Design the floor and sides of the dry box that holds a submersible crawler's valves and electronics. Take the box's front face, centreline and underside as datums. The flat rear wall's inner face is at 712; its outline is 580 wide, upright to 125, then slopes in to 344 wide at 182, where a 340 wide lid frame sits. The front panel, 4.76 thick, covers the front ends of the floor and walls, slopes back at the same 57 in 118 and meets the side slopes at the corners. Eight feet stand under the floor at 25, 260, 340 and 575, 112 either side of the middle. A port bar of 40 by 150 passes the floor at 160, and a vent pipe of 15 bore opens through the right slope at 54, 264 from the middle. Air inside is held up to 0.1 bar above the liquid. Sixty a year.

The box has to stay airtight, so I want few seams. Floor, both walls and both slopes come from one laser-cut sheet with four folds, which leaves long welds only at the ends and the lid frame. The shoulders are folded first, while the blank still lies open.

Pressure sets the gauge. Taken as a strip held only at the walls, the 580 floor in 4.76 mm sheet sees 0.75 × 0.01 × 580² / 4.76² = 111 MPa at 0.1 bar. A 3.04 mm sheet would reach 273, above the 235 of S235. The feet help in practice.

The inside radius is 6. The front ends of the slopes are cut to a mitre, so that the front panel's slope butts against them with a 0.21 gap between the inner edges for welding. The openings for the port bar and the vent are cut in the flat blank. Paint covers the welded box.

CAD program (build123d, mm):

```python
"""Body tub. x runs to the rear and y to the right; the box's front face is at x = -300 and its underside at z = 327.7."""

import math
from build123d import *

T5 = 4.76
T13 = 12.7
CROSS = 80
CROSS_Z = 175
CROSS_TOP = CROSS_Z + CROSS / 2
BEARER = (50, 100, 6)
BODY_FRONT, BODY_REAR, BODY_W, BODY_BEND = -300, 412, 580, 6
BODY_Z, SHOULDER_Z, TOP_Z, HIP_RUN = CROSS_TOP + BEARER[1] + T13, 453, 510, 118
HIP = math.atan2(TOP_Z - SHOULDER_Z, HIP_RUN)
HIP_SETBACK = (BODY_BEND + T5) * math.tan(math.pi / 4 - HIP / 2)  # from the shoulder's corner to the end of its bend
HIP_L = HIP_RUN / math.cos(HIP) - HIP_SETBACK
HIP_IN = HIP_SETBACK * math.cos(HIP) + T5 * math.sin(HIP)  # the slope's inner face starts this far inside the wall
FIT_UP = 0.15  # gap between plates that are welded edge to edge
RIM_IN = HIP_RUN + T5 * math.sin(HIP) + FIT_UP
FLOOR_BAR = (40, 150, 28)
FLOOR_BAR_X = -140
VENT_PIPE = (21, 3)
VENT_PIPE_AT = (-246, 264)


def bent_section(plane, points, t, radius):
    """The section of a bent sheet whose outside runs anticlockwise through points."""
    ways = [(Vector(b) - Vector(a)).normalized() for a, b in zip(points, points[1:])]
    lefts = [Vector(-way.Y, way.X) for way in ways]
    inner = [Vector(p) + (a + b) * (t / (1 + a.dot(b))) for p, a, b in zip(points, [lefts[0], *lefts], [*lefts, lefts[-1]])]
    with BuildSketch(plane) as section:
        with BuildLine():
            FilletPolyline(*points, radius=radius + t)
            FilletPolyline(*inner, radius=radius)
            Line(points[0], inner[0])
            Line(points[-1], inner[-1])
        make_face()
    return section.sketch


X, Y, Z = Vector(1, 0, 0), Vector(0, 1, 0), Vector(0, 0, 1)
SIDES = (-1, 1)  # left, right
BODY_OUTLINE = [(side * y, z) for side in SIDES for y, z in [(BODY_W / 2 - HIP_RUN, TOP_Z), (BODY_W / 2, SHOULDER_Z), (BODY_W / 2, BODY_Z)][::-side]]


def slope(wall, out):
    """The outer face of the slope above a wall that faces out: its origin is where the bend ends, y runs uphill."""
    uphill = -out * math.cos(HIP) + Z * math.sin(HIP)
    normal = out * math.sin(HIP) + Z * math.cos(HIP)
    return Plane(origin=out * wall + Z * SHOULDER_Z + uphill * HIP_SETBACK, x_dir=uphill.cross(normal), z_dir=normal)


def uphill(inside):
    """How far up a slope its outer face lies this far inside the wall."""
    return inside / math.cos(HIP) - HIP_SETBACK


hip = [(BODY_FRONT, 0), (BODY_FRONT + HIP_IN + FIT_UP, 0), (BODY_FRONT + RIM_IN, HIP_L), (BODY_FRONT, HIP_L)]
with BuildPart() as tub:
    extrude(bent_section(Plane.YZ.offset(BODY_FRONT + T5), BODY_OUTLINE, T5, BODY_BEND), amount=BODY_REAR - BODY_FRONT - T5, dir=X)
    for side in SIDES:
        with BuildSketch(slope(BODY_W / 2, side * Y)):
            Polygon(*((-side * x, v) for x, v in hip[::-side]), align=None)
            if side > 0:
                with Locations((-VENT_PIPE_AT[0], uphill(BODY_W / 2 - VENT_PIPE_AT[1]))):
                    Circle(VENT_PIPE[0] / 2 - VENT_PIPE[1])
        extrude(amount=-T5, mode=Mode.SUBTRACT)
    with Locations((FLOOR_BAR_X, 0, BODY_Z)):
        Box(FLOOR_BAR[0] + 2 * FIT_UP, FLOOR_BAR[1] + 2 * FIT_UP, 2 * T5, mode=Mode.SUBTRACT)

result = tub.part
```
